- Closes the back of a gear guard on a shuttle's wheel carrier, where the guard reaches beyond the carrier's edges. Grease must stay in.
- Datum: the drive shaft's axis, seen from the front; x to the right, y up, in mm.
- Guard: four lobes of radius 51 round (−89.8, 6), (0, 0), (89.8, 6) and (176.5, 30).
- Its M4 screws: (−145.3, 6), (−47.3, −29.7), (47.3, −29.7), (204.3, −18), on lugs of radius 6.
- Gear teeth start 2 mm off the carrier's face.
- Two axle feet, Ø48, at the first and third centres, and a Ø47 bearing at the second, stand 1 mm proud of that face.
- At the fourth, gearbox screws with Ø11 counterbores lie on a Ø70 circle.
- 300 a year; it moves with the carrier and bears no load.

Only 2 mm lie between carrier and teeth, so this is a flat sheet. I take 1 mm DC01, laser-cut and zinc plated, which leaves 1 mm of air to the gears. The guard's own screws clamp it, through 4.5 mm holes.

The outline follows the guard's lobes and lugs, so that no gap opens above or below the carrier. Where lobes meet, the sharp notches are rounded with R1.

Three holes of Ø49 go round the axle feet and the bearing. These stand 1 mm proud, as much as the sheet is thick, so the back lies flat against the carrier. The fourth hole is Ø82. The gearbox screws' counterbores reach out to Ø81, so the screws can still be turned with the sheet in place.

CAD program (OpenSCAD, mm):

```openscad
/* Front guard back. The drive shaft's axis, the brief's datum, lies at (-232, 63) here; z = 0 is the carrier's face, and the gears lie toward +z. */

$fn = 192;
eps = 0.01;

AXLE_FOOT_D = 48;
MODULE = 2.5;
TEETH = 36;
GEAR_R = MODULE * TEETH / 2;
// height of the wheels' axles, place of the drive shaft, and angle from the second wheel up to the motor's gear
CROSS_Z = 69;
CROSS_SHAFT = [-232, 63];
CROSS_MOTOR_ANGLE = 15.5;
CROSS_X = [for (k = [-1, 1]) CROSS_SHAFT[0] + k * sqrt(pow(2 * GEAR_R, 2) - pow(CROSS_Z - CROSS_SHAFT[1], 2))];
CROSS_MOTOR = [CROSS_X[1], CROSS_Z] + 2 * GEAR_R * [cos(CROSS_MOTOR_ANGLE), sin(CROSS_MOTOR_ANGLE)];
GUARD_GAP = 1;
GUARD_WALL = 2.5;
GUARD_BACK_T = 1;
GUARD_LUG_R = 6;
SIZE_80_D = 80;
CLEAR_4 = 4.5;

function guard_r(teeth) = MODULE * (teeth / 2 + 1) + GUARD_GAP + GUARD_WALL;

function beside_gear(centre, angle) =
    centre + (guard_r(TEETH) + 4.5) * [cos(angle), sin(angle)];

// The gears on the carrier, and the screws of their guard
wheels = [[CROSS_X[0], CROSS_Z], [CROSS_X[1], CROSS_Z]];
gears = [wheels[0], CROSS_SHAFT, wheels[1], CROSS_MOTOR];
lugs = [for (p = [[0, 180], [0, 320], [2, 220], [3, 300]]) beside_gear(gears[p[0]], p[1])];

// Plain holes through the plate
module hole(points, d) {
    for (p = points)
        translate([p[0], p[1], -eps])
            cylinder(d = d, h = GUARD_BACK_T + 2 * eps);
}

module lobes() {
    for (centre = gears)
        translate(centre) circle(guard_r(TEETH));
    for (spot = lugs)
        translate(spot) circle(GUARD_LUG_R);
}

difference() {
    linear_extrude(GUARD_BACK_T)
        offset(r = -1) offset(r = 1)  // rounds the notches between the lobes
            lobes();
    hole([wheels[0], CROSS_SHAFT, wheels[1]], AXLE_FOOT_D + 1);
    hole([CROSS_MOTOR], SIZE_80_D + 2);
    hole(lugs, CLEAR_4);
}
```
